Each hinge of a deployable boom is opened by two torsion springs. This part joins the outer end of a spring to the pivot pin and sets how far the spring is wound. One design must serve both spring sizes.

- Pin: a 9.97 mm journal ends in a shoulder; beyond it is a hexagon 5.97 mm across flats and 4.7 mm long, then an M5 thread with a locknut.
- Spring leg: straight, parallel to the pin, 16.6 mm from its axis, 14 mm long. Section 3 x 1.4 mm at the elbows, 3.2 x 1.5 mm at the root.
- Torque: up to 1.04 N m.
- Spring rates: 2.94 and 4.00 N mm per degree. Torque must be adjustable in steps of 0.06 N m or finer.
- Non-magnetic, for vacuum; 12 a year.

The adjustment decides the hole pattern. The hexagon offers a position every 60°. Five leg holes stand 72° apart, and the two patterns together give steps of 12°. That is 0.035 N m on the softer spring and 0.048 N m on the stiffer one.

There are two sets of five holes on the same 16.6 mm radius, 3.5 mm and 3.8 mm in diameter, set 36° from each other. Each just passes the diagonal of its own leg. Both mouths are countersunk by 0.3 mm, so either face can go inward and the leg finds its way in.

The disc is 40 mm across, which leaves about 1.5 mm outside the larger holes. At 5 mm thick it is longer than the pin's hexagon, so the locknut clamps it against the shoulder. The leg goes right through. I turn it from 6061-T6, drill it in a jig and broach the hexagon.

CAD program (build123d, mm):

```python
"""Spring cap."""

from math import hypot, radians, tan
from build123d import *

BREAK = 0.3                       # lead-in of bores and pins
COIL_R = 16
LEG_BEND = 4.5
LEG_R = hypot(COIL_R, LEG_BEND)
ELBOW_SPRING = dict(thickness=1.4, width=3, turns=24, preload=172, hole=3.5)    # 0.5 N m open, 1 folded
ROOT_SPRING = dict(thickness=1.5, width=3.2, turns=23, preload=126, hole=3.8)   # the same torques over a shorter swing; its legs do not enter an elbow's holes
CAP_D, CAP_T, CAP_HEX, CAP_HOLES = 40, 5, 6, 5        # five holes and a hexagon set the preload in steps of 12 degrees
CUT = Mode.SUBTRACT


def half_section(*points):
    """A turned outline of (radius, z) points."""
    with BuildSketch(Plane.XZ) as sketch:
        Polygon(*points, align=None)
    return sketch.sketch


def drilled(at, along, d, depth, point=True, mouth=0.0, thread=None):
    """A drilled hole to subtract: depth of the full diameter, countersink on the radius, thread as (diameter, depth)."""
    top = thread[0] / 2 if thread else d / 2
    outline = [(0, 0), (top + mouth, 0)] + [(top, mouth)] * bool(mouth)
    if thread and thread[1] < depth:
        outline += [(top, thread[1]), (d / 2, thread[1])]
    outline += [(top if thread and thread[1] >= depth else d / 2, depth), (0, depth + point * d / 2 / tan(radians(59)))]
    return Plane(origin=at, z_dir=along) * Solid.revolve(Face(Wire.make_polygon([(r, 0, z) for r, z in outline])), 360, Axis.Z)


CAP_OUTLINE = [(0, 0), (CAP_D / 2 - 0.5, 0), (CAP_D / 2, 0.5), (CAP_D / 2, CAP_T - 0.5), (CAP_D / 2 - 0.5, CAP_T), (0, CAP_T)]

with BuildPart() as cap:
    revolve(half_section(*CAP_OUTLINE), Axis.Z)
    with BuildSketch():
        RegularPolygon(CAP_HEX / 2, 6, major_radius=False)
    extrude(amount=CAP_T, mode=CUT)
    for start, spring in ((180, ELBOW_SPRING), (0, ROOT_SPRING)):
        for z, way in ((0, 1), (CAP_T, -1)):
            with PolarLocations(LEG_R, CAP_HOLES, start):
                add(drilled((0, 0, z), (0, 0, way), spring["hole"], CAP_T, False, BREAK), mode=CUT)

result = cap.part
```
